Where a 0.5 mm braided line leaves the winch core of a rolling robot, it needs a smooth guide, fixed in a 3.0 mm hole through a 3 mm nylon wall. Taking the wall's outer face and the hole's axis as datum, the spool's axis lies 15.1 mm behind the face and 6.25 mm to one side, and its flanges are 15 mm in diameter; the line must be guided until close to them, so that it cannot escape there when slack. Outside, the line swings up to about 13° from the hole's axis, running in and out at up to 54 mm/s with 4 N, or 24 N when stalled. The robot is used dry and indoors, and 20 guides are needed a year.

Braid sliding over a printed edge would fray, so the guide is turned from acetal, which is smooth and runs dry. The bore is 1 mm, twice the line's thickness. Both mouths open at 90° to 1.8 mm, wider than the 13° swing needs. But the swinging line bends over the corner where the bore meets the outer mouth, and a sharp corner there would fray the braid. That corner is therefore rounded to a radius of 1 mm, twice the line's thickness, and polished. The rounding takes 0.3 mm of the mouth's 0.4 mm depth, so the mouth keeps its full width.

A flange 5 mm across and 1.1 mm thick stops the guide against the wall's outer face. The line pulls it outward only by friction, so a press fit holds it: the neck is 3.08 mm in a 3.0 mm hole, with a 0.3 mm chamfer to start it.

The neck is 8.5 mm long, far more than the wall, because it also has to guard the line inside. Its end comes within about 0.8 mm of the spool's flanges without touching them. All its features are round about one axis, so a lathe makes it from bar.

The part in build123d (millimetres):

```python
"""Eyelet. Its flange stands on z = 0."""

from build123d import *

FRONT, REAR = 1, -1
EYELET_BORE, EYELET_NECK, EYELET_D, EYELET_FLANGE, EYELET_MOUTH = 1, 3, 5, 1.1, 1.8
EYELET_L, EYELET_GRIP = 8.5, 0.08  # its neck guides the line as far as the spool's rim
EYELET_ROUND = 1  # polished corner between bore and outer mouth, where the swinging line bends
LEAD_IN = 0.3
UP = (Align.CENTER, Align.CENTER, Align.MIN)
DOWN = (Align.CENTER, Align.CENTER, Align.MAX)


def outward(side, z):
    """A plane at the distance z from the origin, above it for FRONT and below it for REAR, looking away from it."""
    return Location((0, 0, side * z), (0, 0 if side == FRONT else 180, 0))


with BuildPart() as eyelet:
    Cylinder((EYELET_NECK + EYELET_GRIP) / 2, EYELET_L, align=DOWN)
    chamfer(eyelet.edges().sort_by(Axis.Z)[0], LEAD_IN)
    Cylinder(EYELET_D / 2, EYELET_FLANGE, align=UP)
    with Locations(outward(FRONT, EYELET_FLANGE), outward(REAR, EYELET_L)):
        CounterSinkHole(EYELET_BORE / 2, EYELET_MOUTH / 2, EYELET_L, 90)
    fillet(eyelet.edges().filter_by(GeomType.CIRCLE).group_by(Axis.Z)[-2], EYELET_ROUND)

result = eyelet.part
```
